A latched lever holds up the toggle that keeps a breaker's contacts closed. When the latch lets go, the lever flies out and the toggle folds.

Positions are (toward the latch, outward) from its pivot, a 5 mm rivet.

- Toggle: a 4 mm rivet at (16.4, 0), pushed outward by two springs with about 170 N each.
- Toggle's stop: a 3 mm pin at (7.9, −7.6).
- Latch: a roof 1.2 mm thick, tilted 10°, its underside near (31.5, 5.6). The lever must press it about 2.8 mm beside the latch's own pivot, to push it aside, and then keep it aside until reset.
- Swing 15° outward, ended by a 5 mm rivet at (−9.1, 4.8).
- Reset: the handle's edge stands at (34.6, 15.5) at OFF. Pushed further, it must press the lever 1.7° past its latched place.
- Side room 2.2 mm.
- 20,000 a year.

The lever holds the springs' force on one small edge, and must always let go. That edge decides the design.

The latch bears roughly 340 × 16.4 / 31.5 = 177 N. It rests on a land only 0.6 mm long, so the force always acts at nearly the same distance from the latch's pivot. On 0.6 × 2 mm that is 148 MPa, rubbing, so the land is case-hardened to 58 HRC and ground last to keep its edge sharp.

Below the land, a flank curved roughly about the pivot holds the tripped latch aside. Above it, a nose carries a sloping ramp for the handle's edge. Flank and ramp are hardened too; the rest stays tough.

The plate is 2 mm thick, which leaves 0.1 mm each side. At the toggle's eye, 177 × 15.1 / 87 mm³ gives 31 MPa. The outline is blanked. The three holes are reamed in one jig, as their spacing sets the toggle; the stop pin's is a press fit.

The model, in OpenSCAD:

```openscad
// Cradle, drawn from its pivot: y runs away from the latch, z outward, x through the plate.
// Points named _AT are counted from the breaker's middle (y) and back (z) instead.

$fn = 180;

SIDES = [-1, 1];
PIVOT_D = 4;
SMALL_PIVOT_D = 3;
FRAME_RIVET_D = 5;
TIGHT = 0.99;
HARDENED_PLAY = 0.1;
CROSSBAR_AT = [-23, 23];
CRANK = 20.5;
HANDLE_AT = [-12.5, 33.5];
THROW = 18;
YOKE_R = 37;
YOKE_W = 14;
CRADLE_AT = [4, 51];
CRADLE_T = 2;
CRADLE_HUB = 5;
// the yoke's edge resets the cradle on this ramp
RAMP_ANGLE = 165;
RAMP_ENDS = [-17, 3];
NOSE_UNDER = 10;
// the land lies this far along the latch's roof from its pin
LAND_YS = [2.5, 3.1];
NOTCH_RELIEF = [1.2, 0.5];
FLANK_ANGLE = 20;
TOGGLE_AT = [-12.4, 51];
UPPER_LINK = 13;
LOWER_LINK = 17.5;
LINK_W = 8;
PAST_CENTRE = 0.5;
STOP_PIN_REACH = 10;
STOP_PIN_LOBE = 3.7;
LATCH_AT = [-31, 53];
LATCH_TILT = 10;
LATCH_ROOF = 4.2;
LATCH_YS = [-10, 3.5];

// A point given from a pivot, turned by an angle, and counted from the pivot's origin.
function turned(point, angle, about = [0, 0]) =
    about + [point[0] * cos(angle) - point[1] * sin(angle),
             point[0] * sin(angle) + point[1] * cos(angle)];

function heading(start, end) = atan2(end[1] - start[1], end[0] - start[0]);

// How a link stands on its pivot, where it meets another.
function link_angle(pivot, length, other_pivot, other_length) =
    let (span = norm(other_pivot - pivot))
    heading(pivot, other_pivot)
        - acos((length * length + span * span - other_length * other_length) / (2 * length * span));

function on_latch(point) = turned(point, -LATCH_TILT, LATCH_AT);

// The edge that resets the cradle, from the cradle's pivot; handle is the angle from OFF.
function yoke_edge(handle) = turned([-YOKE_W / 2, YOKE_R], THROW - handle, HANDLE_AT) - CRADLE_AT;

CLOSED_CRANK = link_angle(CROSSBAR_AT, CRANK, TOGGLE_AT, UPPER_LINK + LOWER_LINK);
CLOSED_UPPER = heading(TOGGLE_AT, turned([CRANK, 0], CLOSED_CRANK, CROSSBAR_AT)) + PAST_CENTRE;
STOP_PIN_AT = turned([STOP_PIN_REACH, (LINK_W + SMALL_PIVOT_D) / 2], CLOSED_UPPER, TOGGLE_AT);
YOKE_EDGE = yoke_edge(0);
LAND = [for (y = [LAND_YS[1], LAND_YS[0]]) on_latch([y, LATCH_ROOF]) - CRADLE_AT];
NOTCH = [for (y = [LATCH_YS[1] + NOTCH_RELIEF[0], LAND_YS[1] + NOTCH_RELIEF[1]])
    on_latch([y, LATCH_ROOF - NOTCH_RELIEF[1]]) - CRADLE_AT];
FLANK_L = norm(LAND[1]) * tan(FLANK_ANGLE / 2);
FLANK_CORNER = turned([0, -FLANK_L], -LATCH_TILT, LAND[1]);
LOBE = STOP_PIN_AT - CRADLE_AT;

// Corners as [u, v], or [u, v, radius] where they are rounded.
CRADLE_OUTLINE = [
    [CRADLE_HUB, -CRADLE_HUB, CRADLE_HUB],
    [CRADLE_HUB, 10, 2],
    concat(turned([RAMP_ENDS[0], 0], RAMP_ANGLE, YOKE_EDGE), 5),
    concat(turned([RAMP_ENDS[1], 0], RAMP_ANGLE, YOKE_EDGE), 1),
    [-35.5, NOSE_UNDER, 1],
    [NOTCH[0][0] + 0.8, NOSE_UNDER, 1],
    concat(NOTCH[0], 0.5),
    NOTCH[1],
    LAND[0],
    LAND[1],
    concat(FLANK_CORNER, 30),
    concat(turned([0, -FLANK_L - 2], FLANK_ANGLE - LATCH_TILT, FLANK_CORNER), 2),
    [LOBE[0] - STOP_PIN_LOBE, LOBE[1] + 1.5, 1],
    for (s = SIDES) [LOBE[0] + s * STOP_PIN_LOBE, LOBE[1] - STOP_PIN_LOBE, STOP_PIN_LOBE]
];

CRADLE_EYES = [
    [[0, 0], FRAME_RIVET_D + HARDENED_PLAY],
    [TOGGLE_AT - CRADLE_AT, PIVOT_D + HARDENED_PLAY],
    [LOBE, TIGHT * SMALL_PIVOT_D]
];

function flat(p) = [p[0], p[1]];
function unit(v) = v / norm(v);

// The arc that rounds a corner, from the side of the point before it to the side of the one after.
function rounded(before, corner, after, r) =
    let (
        u = unit(before - corner),
        v = unit(after - corner),
        half = acos(u * v) / 2,
        centre = corner + unit(u + v) * r / sin(half),
        start = heading(centre, corner + u * r / tan(half)),
        end = heading(centre, corner + v * r / tan(half)),
        sweep = (end - start + 540) % 360 - 180,
        steps = ceil($fn * abs(sweep) / 360)
    )
    [for (i = [0 : steps]) centre + r * [cos(start + sweep * i / steps), sin(start + sweep * i / steps)]];

// A face inside corner points, rounded where a point has a radius.
module outline(points) {
    n = len(points);
    polygon([
        for (i = [0 : n - 1])
            let (p = points[i])
            each len(p) == 3
                ? rounded(flat(points[(i + n - 1) % n]), flat(p), flat(points[(i + 1) % n]), p[2])
                : [p]
    ]);
}

module cradle() {
    rotate([90, 0, 90])
        linear_extrude(CRADLE_T, center = true)
            difference() {
                outline(CRADLE_OUTLINE);
                for (eye = CRADLE_EYES)
                    translate(eye[0]) circle(d = eye[1]);
            }
}

cradle();
```
